- Function: hold a worm's fixed bearing in its bracket when the worm pushes outward.
- Datum: the worm's axis, at the bracket's outer face.
- Bearing: 696, 15 mm outside and 5 mm wide, flush with that face. Its inner ring is about 9 mm across.
- On the worm, just outside the bearing, a circlip turns and sweeps 11.1 mm.
- A pulley hub 18 mm across turns 2 mm from the face. The pulley's 28 mm flange follows 9 mm from the face.
- The bracket's face reaches 17 mm to one side of the axis and 9 mm below it. On the other side, the motor's screw heads start about 17 mm out.
- Thrust: 150 N rated, 250 N at peak. A wave washer at the worm's far end adds a steady 30 N outward.
- Sheltered from rain, next to greased gears. 120 a year.

Only 2 mm lie between the bracket and the turning pulley, so this has to be a thin plate. I use 1.5 mm stainless 304, laser-cut and tumbled, which leaves 0.5 mm to the pulley's hub.

The bore is 13 mm. It clears the circlip by about 1 mm all round and still laps the bearing's outer ring by 1 mm. It doesn't touch the inner ring, which turns.

Two M2.5 screws hold it, 12 mm to each side of the axis. Their heads are 4.7 mm across, so they stand just outside the 18 mm hub, and they end well short of the pulley's flange. At peak the thrust and the washer push with 280 N, so each takes 140 N.

The outline is a slot shape, 33 × 18 mm, which stays on the bracket's face and is the same either way round. Beside the bore it leaves webs 2.5 mm wide. They are its weakest section, and should be tried at 280 N.

The model, in build123d:

```python
"""Worm keeper."""

from functools import cache
from build123d import *

CLEAR = {2.5: 2.9, 3: 3.4, 4: 4.5, 5: 5.5, 6: 6.6, 8: 9}
KEEPER_T = 1.5
KEEPER_SCREW = 12
KEEPER_BORE = 13  # the worm's circlip sweeps 11.1
HANG = (Align.CENTER, Align.CENTER, Align.MAX)
BOTH = (-1, 1)


def drill(places, d, depth):
    with Locations(*places):
        Cylinder(d / 2, depth, align=HANG, mode=Mode.SUBTRACT)


@cache
def make_worm_keeper():
    with BuildPart() as keeper:
        with BuildSketch():
            SlotOverall(2 * KEEPER_SCREW + 9, 18)
            Circle(KEEPER_BORE / 2, mode=Mode.SUBTRACT)
        extrude(amount=KEEPER_T)
        drill([Pos(s * KEEPER_SCREW, 0, KEEPER_T) for s in BOTH], CLEAR[2.5], KEEPER_T)
    return keeper.part


result = make_worm_keeper()
```
